A sailing drone's keel is a hollow fin of two 3 mm plastic shells. Design the filler that keeps them apart.

Datum: x from the boat's stern, z up from the keel's foot, in mm.

- The shells' inner faces are 26 apart and parallel from x = 578 forward, up to a line from (1068, 128) to (1426, 450).
- A rib closes the top at z = 450. Resin is poured later, and fills everything below z = 128.
- The hollow tail behind x = 578 stays open for pouring.
- On the centre plane, three upright M10 rods at x = 710, 810 and 910 are in place before the filler. Under the rib each has a plate 36 long and 24 wide; plate and nut are 15.4 deep.
- A 16 mm conduit stands at x = 635.
- Load: 160 N m of sideways bending at the root.
- It must be light, and take up no water if a shell leaks.
- 8 a year.

With the filler bonded to both shells, the fin works as a sandwich. Its skins then see only 160,000 / (3 × 29 × 848) = 2.2 MPa at the top, so the core can be light: rigid closed-cell PVC foam, which takes up no water if a shell leaks.

It is 25.8 mm thick, which leaves a 0.1 mm glue line on each side, and its outline fills the parallel part of the fin.

The rods already stand, so holes would not do. I cut channels that are open to the port face, 11 mm wide for the rods and 17 for the conduit, and the core slides on sideways in one piece. Behind the conduit 4.4 mm of foam remains.

Notches 42 mm long and 20 deep clear the plates and nuts. All of it is routed from one face, and the sheet is faced to thickness.

The part in CadQuery (millimetres):

```python
"""Keel core."""

import math
import cadquery as cq

BOTTOM = 465
GLUE_LINE = 0.1
KEEL_AFT, KEEL_FORE, KEEL_SWEEP, KEEL_T = 338, 1022, 48, 32
KEEL_WALL = 3
KEEL_TAPER = 240
KEEL_NOSE_R = 9
KEEL_FLANK_R = 230
KEEL_ROD_X = (710, 810, 910)
KEEL_RIB_T, CORE_FOOT, CORE_NOTCH, CORE_T = 15, 128, (42, 20), KEEL_T - 2 * (KEEL_WALL + GLUE_LINE)
CONDUIT_X = 635
CONDUIT_D = 16
CLEAR = {3: 3.4, 4: 4.5, 5: 5.5, 8: 8.5, 10: 11, 12: 12.5, 20: 20.5}  # clearance holes


def cosd(angle):
    return math.cos(math.radians(angle))


def tand(angle):
    return math.tan(math.radians(angle))


KEEL_NOSE_L = KEEL_NOSE_R + math.sqrt((KEEL_FLANK_R - KEEL_NOSE_R) ** 2 - (KEEL_FLANK_R - KEEL_T / 2) ** 2)


def keel_channels():
    """(x, width) of the channels in the keel's core."""
    return [(CONDUIT_X, CONDUIT_D + 1), *((x, CLEAR[10]) for x in KEEL_ROD_X)]


half, top, aft = CORE_T / 2, BOTTOM - KEEL_RIB_T, KEEL_AFT + KEEL_TAPER
fore = [(KEEL_FORE - KEEL_NOSE_L / cosd(KEEL_SWEEP) + z * tand(KEEL_SWEEP), z) for z in (CORE_FOOT, top)]
notches = (
    cq.Workplane("XZ")
    .pushPoints([(x, top) for x in KEEL_ROD_X])
    .rect(CORE_NOTCH[0], 2 * CORE_NOTCH[1])
    .extrude(KEEL_T, both=True)
    .edges("|Y")
    .fillet(6)
)
core = (
    cq.Workplane("XZ")
    .polyline([(aft, top), (aft, CORE_FOOT), *fore])
    .close()
    .extrude(half, both=True)
    .cut(notches)
)
for x, width in keel_channels():
    channel = cq.Workplane("XY", origin=(x, -width / 2, 0)).box(
        width, KEEL_T, BOTTOM, centered=(True, False, False)
    )
    core = core.cut(channel)

result = core
```
